- Job: hold a servo motor's stator, join its two end shields and pass some 265 W of winding heat, plus iron loss, to air blown along its outside.
- Datum: front end face. Length 291.
- Stator packet: 120.25 across, 200 long, from 49 to 249, pushed in from the front. It has a notch 22 wide on top for leads, and must stay tight at 130 °C under 60 N m.
- End shields: spigots 127.9 × 8 with O-rings; M6 screws on a 165 circle, on the diagonals; a 4 mm dowel each.
- Power box on top, centred at 131: M5 screws 41 across by 53 along, an M4 earth screw, leads rising through.
- Signal socket on top at 202: M2.5 screws 22.6 square, 14 mm cable way.
- A surrounding shroud, 158 square inside, stands on M4 standoffs on the diagonals, 92.6 from the axis, at 161 (four) and 245 (lower two).
- Splashes outside, IP65 inside. 1,000 a year.

Air flows lengthwise and both ends are alike, so one section serves the whole length: an extrusion in 6063-T6, sawn, turned and drilled. The section is 142 square, with a 7.5 mm wall round the stator, sixteen fins and four corner ribs that take the shield and standoff threads. The flat on top carries the box and socket. The lead channel is in the section too, 22 wide; its roof leaves 1.5 mm of stock for turning the 128 mm spigot bores.

The bore is 120 up to 249 and 119 behind it. That step of 0.5 mm stops the packet. The interference is 0.25 mm. At 200 °C the bore grows by 120 × 23.5e-6 × 180 = 0.51 mm, so the housing drops over the packet; at 130 °C about 0.1 mm of grip is left.

The top pad is milled 0.3 deep and left bare for the box's seal and the earth terminal. The 20 × 36 lead port cuts the stressed wall, so its corners need a test.

The model, in CadQuery:

```python
"""Housing. z = 0 is its front end face, z runs to the rear and y is up. A size named *_AT is a distance behind the motor's flange face, which lies 55 ahead of that end face."""

import math
import cadquery as cq

HALF = 71  # half the width of the section
BOLT_R = 82.5
CORNER_CLIP = 11
HOUSING_AT, HOUSING_L = 55, 291
WALL_R, FLAT_W = 67.5, 60
FINS = [(34.5, 37.5, 68), (42.5, 45.5, 71)]  # near flank and far flank, from the middle of a side, and tip, from the axis
CORNER_NECK, CORNER_TOP = 7, 57
CHANNEL_W, CHANNEL_R = 22, 62.5  # lead channel in the bore; its roof leaves 1.5 of stock in the O-rings' registers
REGISTER_D = 128
REGISTER_L = 8
DOWEL_D, DOWEL_L, DOWEL_XY = 4, 14, (26, -65)  # one in each end clocks that end's shield
LEAD_PORT = (20, 36, 6)
SOCKET_PORT = 14
PORT_DEPTH = 13
BOX_PAD_L, BOX_PAD_DEPTH = 68, 0.3  # milled and left bare for the box's seal and the earth terminal
STACK_AT, STACK_L = 104, 200
STATOR_D = 120
STATOR_STOP_D = 119
BOX_AT = 186
FOOT_SCREWS = (41, 53)
EARTH_X = -20
SOCKETS_AT = (257, 380, 429)
SOCKET_PITCH = 22.6
SOCKET_THREAD = 2.5
SPACER_AT = 216
LOW_SPACER_AT = 300
TAP_DRILL = {2.5: 2.05, 3: 2.5, 4: 3.3, 5: 4.2, 6: 5, 8: 6.8}
CORNERS = (45, 135, 225, 315)
CORNER_R = (2 * HALF - CORNER_CLIP) / math.sqrt(2)


def polar(r, angle):
    return r * math.cos(math.radians(angle)), r * math.sin(math.radians(angle))


def grid(x, y):
    return [(x / 2, y / 2), (-x / 2, y / 2), (-x / 2, -y / 2), (x / 2, -y / 2)]


def turned(points):
    """A round piece from half its section, as (radius, z)."""
    return cq.Workplane("XZ").polyline(points).close().revolve(360, (0, 0, 0), (0, 1, 0))


def bore(places, d, depth, drilled=None):
    """Holes that go down the z of each place. A tapped one has its thread's diameter to depth, and its core hole, with the drill's point, to drilled."""
    points = [(0, 0), (d / 2, 0), (d / 2, -depth)]
    if drilled:
        core = TAP_DRILL[d] / 2
        points += [(core, -depth), (core, -drilled), (0, -drilled - core * math.tan(math.radians(20)))]
    else:
        points += [(0, -depth)]
    tool = turned(points).val()
    return cq.Workplane().newObject([tool.moved(place) for place in places])


def facing(point, normal):
    return cq.Location(cq.Plane(point, None, normal))


def fronts(points, z):
    return [facing((*p, z), (0, 0, -1)) for p in points]


def rears(points, z):
    return [facing((*p, z), (0, 0, 1)) for p in points]


def on_corner(angle, r, z):
    return facing((*polar(r, angle), z), (*polar(1, angle), 0))


BOLTS = [polar(BOLT_R, a) for a in CORNERS]
SPACERS = [(a, SPACER_AT) for a in CORNERS] + [(a, LOW_SPACER_AT) for a in CORNERS[2:]]
SOCKET_SCREWS = grid(SOCKET_PITCH, SOCKET_PITCH)


def housing_profile(bore_d):
    """The extruded section: a tube with four flats, sixteen fins, four corner ribs and the lead channel."""
    rib_root = WALL_R - 5
    shoulder = ((CORNER_TOP + HALF) / math.sqrt(2), (HALF - CORNER_TOP) / math.sqrt(2))
    rib = [(rib_root, CORNER_NECK), (BOLT_R - 4, CORNER_NECK), shoulder, (CORNER_R, CORNER_CLIP / math.sqrt(2))]

    flank = cq.Workplane().rect(HALF, FLAT_W, centered=(False, True))
    for near, far, tip in FINS:
        for side in (1, -1):
            flank = flank.polyline([(0, side * (near - 2)), (tip, side * near), (tip, side * far), (0, side * far)]).close()
    flank = flank.extrude(HOUSING_L)
    corner = cq.Workplane().polyline([(u, -v) for u, v in rib] + rib[::-1]).close().extrude(HOUSING_L)

    profile = cq.Workplane().circle(WALL_R).extrude(HOUSING_L)
    for angle in (0, 90, 180, 270):
        profile = profile.union(flank.rotate((0, 0, 0), (0, 0, 1), angle))
        profile = profile.union(corner.rotate((0, 0, 0), (0, 0, 1), angle + 45))
    profile = profile.edges("|Z").fillet(0.8)

    channel = (
        cq.Workplane()
        .circle(CHANNEL_R)
        .extrude(HOUSING_L)
        .intersect(cq.Workplane().rect(CHANNEL_W, HALF, centered=(True, False)).extrude(HOUSING_L))
    )
    return profile.cut(channel).cut(cq.Workplane().circle(bore_d / 2).extrude(HOUSING_L))


def on_housing_top(points, at):
    return [facing((-x, HALF, at + y - HOUSING_AT), (0, 1, 0)) for x, y in points]


HOUSING_TAPS = [  # places, thread, tapped depth, drilled depth
    (on_housing_top(grid(*FOOT_SCREWS), BOX_AT), 5, 9, 11),
    (on_housing_top([(EARTH_X, 0)], BOX_AT), 4, 9, 11),
    (on_housing_top(SOCKET_SCREWS, SOCKETS_AT[0]), SOCKET_THREAD, 6, 7),
    (fronts(BOLTS, 0) + rears(BOLTS, HOUSING_L), 6, 18, 21),
    ([on_corner(a, CORNER_R, at - HOUSING_AT) for a, at in SPACERS], 4, 10, 12),
]
HOUSING_MOUTH = [(REGISTER_D / 2 + 0.6, 0), (REGISTER_D / 2, 1.5), (REGISTER_D / 2, REGISTER_L + 0.5), (STATOR_D / 2 + 1, REGISTER_L + 0.5)]
STATOR_STOP_Z = STACK_AT + STACK_L - HOUSING_AT
HOUSING_FRONT = [*HOUSING_MOUTH, (STATOR_D / 2, REGISTER_L + 2.5), (STATOR_D / 2, STATOR_STOP_Z)]
HOUSING_REAR = [(r, HOUSING_L - z) for r, z in (*HOUSING_MOUTH, (STATOR_STOP_D / 2, REGISTER_L + 2.5))]

housing = housing_profile(STATOR_STOP_D)
for steps in (HOUSING_FRONT, HOUSING_REAR):
    housing = housing.cut(turned([(0, steps[0][1]), *steps, (0, steps[-1][1])]))

port_w, port_l, port_r = LEAD_PORT
box_centre = (0, HALF, BOX_AT - HOUSING_AT)
lead_port = (
    cq.Workplane("XZ", origin=box_centre)
    .placeSketch(cq.Sketch().rect(port_w, port_l).vertices().fillet(port_r))
    .extrude(PORT_DEPTH)
)
housing = housing.cut(lead_port)
housing = housing.cut(cq.Workplane(origin=box_centre).box(FLAT_W, 2 * BOX_PAD_DEPTH, BOX_PAD_L))
housing = housing.cut(bore(on_housing_top([(0, 0)], SOCKETS_AT[0]), SOCKET_PORT, PORT_DEPTH))
for places, d, tapped, drilled in HOUSING_TAPS:
    housing = housing.cut(bore(places, d, tapped, drilled))
housing = housing.cut(bore(fronts([DOWEL_XY], 0) + rears([DOWEL_XY], HOUSING_L), DOWEL_D, DOWEL_L * 0.6))

result = housing
```
